The rear end of an oil-immersed motor needs a shield that centres the stator and carries the rotor's rear bearing. The stator is 75 mm across. Four M4 studs on a 68 mm circle pull the shield against its end face and react 1.7 N m.

From that face, going back: the winding head takes 12 mm, between 45 and 54.5 mm in diameter; the 608 bearing, 22 mm outside, lies from 11.5 to 18.5 mm; a wave washer behind it needs 1.5 mm when pressed. Nuts and earth lugs sit on the studs outside. Three motor leads must come out through a grommet made for a 7 mm hole in a 6 mm wall, and oil has to circulate through the motor. The whole motor slides into a tank 80 mm square inside. We make 2,500 a year.

A cup shape joins stator, studs and bearing in one piece, and at this volume a gravity die for A356 should pay. The flat machined faces carry 1 mm of stock, the register and the bearing bore 0.5 to 0.9 mm a side.

The cup is 79 mm outside, 0.5 mm clear of the tank wall. Its rim reaches 3 mm over the stator with a 75.04 mm register, and this and the bearing bore are turned to keep the rotor central. Four bosses run from the floor to the stator's face, so the studs squeeze solid metal and not the thin rim.

The floor is 6 mm thick, as the grommet wants. A 29 mm hub rises from it, narrow enough to reach just inside the winding head, and holds the bearing in a 22 mm bore, 9 mm deep, which takes bearing and wave washer together. The washer keeps the bearings free of rattle and lets the shaft grow when hot. Of four 7 mm windows, three pass oil and one takes the grommet.

The model, in OpenSCAD:

```openscad
/* Rear shield. z is zero at its outer face and runs toward the motor; the stator's end face lies at z = 26. */

$fn = 180;
eps = 0.01;

SIDE = 86;
DRAFT = 2;
STOCK = 1;  // left on flat cast faces that are machined; the bores have a little less
SHIELD_D = 79;
SHIELD_FLOOR = 6;
SHIELD_SEAT = 26;
SHIELD_RIM = 29;
HUB_D = 29;
STATOR_D = 75;
BEARING_D = 22;
BEARING_W = 7;
STUDS = [for (a = [0, 90, 180, 270]) polar(34, a)];
OIL_WINDOWS = [for (a = [115, 155, 205, 245]) polar(30, a)];
SHIELD_INSIDE = [
    [STATOR_D + 0.8, SHIELD_RIM + eps],
    [STATOR_D + 0.8, SHIELD_RIM],
    [STATOR_D + 0.04, SHIELD_RIM - 0.4],
    [STATOR_D + 0.04, SHIELD_SEAT]
];
HUB_TOP = SHIELD_FLOOR + BEARING_W + 2;
SHAFT_WAY = 8.2;
WINDOW_D = 7;
HUB_INSIDE = [
    [BEARING_D + 0.8, HUB_TOP + eps],
    [BEARING_D + 0.8, HUB_TOP],
    [BEARING_D, HUB_TOP - 0.4],
    [BEARING_D, SHIELD_FLOOR],
    [17, SHIELD_FLOOR],
    [17, SHIELD_FLOOR - 0.6],
    [SHAFT_WAY, SHIELD_FLOOR - 0.6],
    [SHAFT_WAY, -eps]
];

function polar(radius, angle) = [radius * cos(angle), radius * sin(angle)];

// Revolves a profile of [diameter, z] points about z, down to the axis.
module turned(profile) {
    rotate_extrude()
        polygon([
            [0, profile[0][1]],
            for (p = profile) [p[0] / 2, p[1]],
            [0, profile[len(profile) - 1][1]]
        ]);
}

// A drilled hole from the outer face, with the drill's point beyond its depth.
module drill(d, depth) {
    rotate_extrude()
        polygon([[0, -STOCK], [d / 2, -STOCK], [d / 2, depth], [0, depth + 0.3 * d]]);
}

module stud_post() {
    top = SHIELD_SEAT + STOCK;
    turned([
        [10, SHIELD_FLOOR - eps],
        [10, SHIELD_FLOOR],
        [10 - 2 * (top - SHIELD_FLOOR) * tan(DRAFT), top]
    ]);
}

// Both motor shields come from this casting.
module shield_blank() {
    rim = SHIELD_RIM + STOCK;
    difference() {
        union() {
            difference() {
                turned([[SHIELD_D - 2.6, -STOCK], [SHIELD_D - 1, 0.4], [SHIELD_D, rim]]);
                turned([
                    [68, SHIELD_FLOOR],
                    [70.6, SHIELD_FLOOR + 1.4],
                    [72, SHIELD_SEAT + STOCK],
                    [STATOR_D - 1.4, SHIELD_SEAT + STOCK],
                    [STATOR_D - 1, rim],
                    [STATOR_D - 1, rim + eps]
                ]);
            }
            turned([
                [HUB_D + 2, SHIELD_FLOOR - eps],
                [HUB_D + 2, SHIELD_FLOOR],
                [HUB_D, SHIELD_FLOOR + 1],
                [HUB_D - 0.8, HUB_TOP]
            ]);
            for (at = STUDS)
                translate(at) stud_post();
        }
        turned([
            [BEARING_D - 1.8, SHIELD_FLOOR + STOCK],
            [BEARING_D - 1, HUB_TOP],
            [BEARING_D - 1, HUB_TOP + eps]
        ]);
    }
}

difference() {
    shield_blank();
    translate([0, 0, -2]) cylinder(d = SIDE, h = 2);
    translate([0, 0, SHIELD_RIM]) cylinder(d = SIDE, h = 2);
    turned(SHIELD_INSIDE);
    turned(HUB_INSIDE);
    for (at = OIL_WINDOWS)
        translate(at) drill(WINDOW_D, SHIELD_FLOOR + 1);
    for (at = STUDS)
        translate(at) drill(4.5, SHIELD_SEAT + 1);
}
```
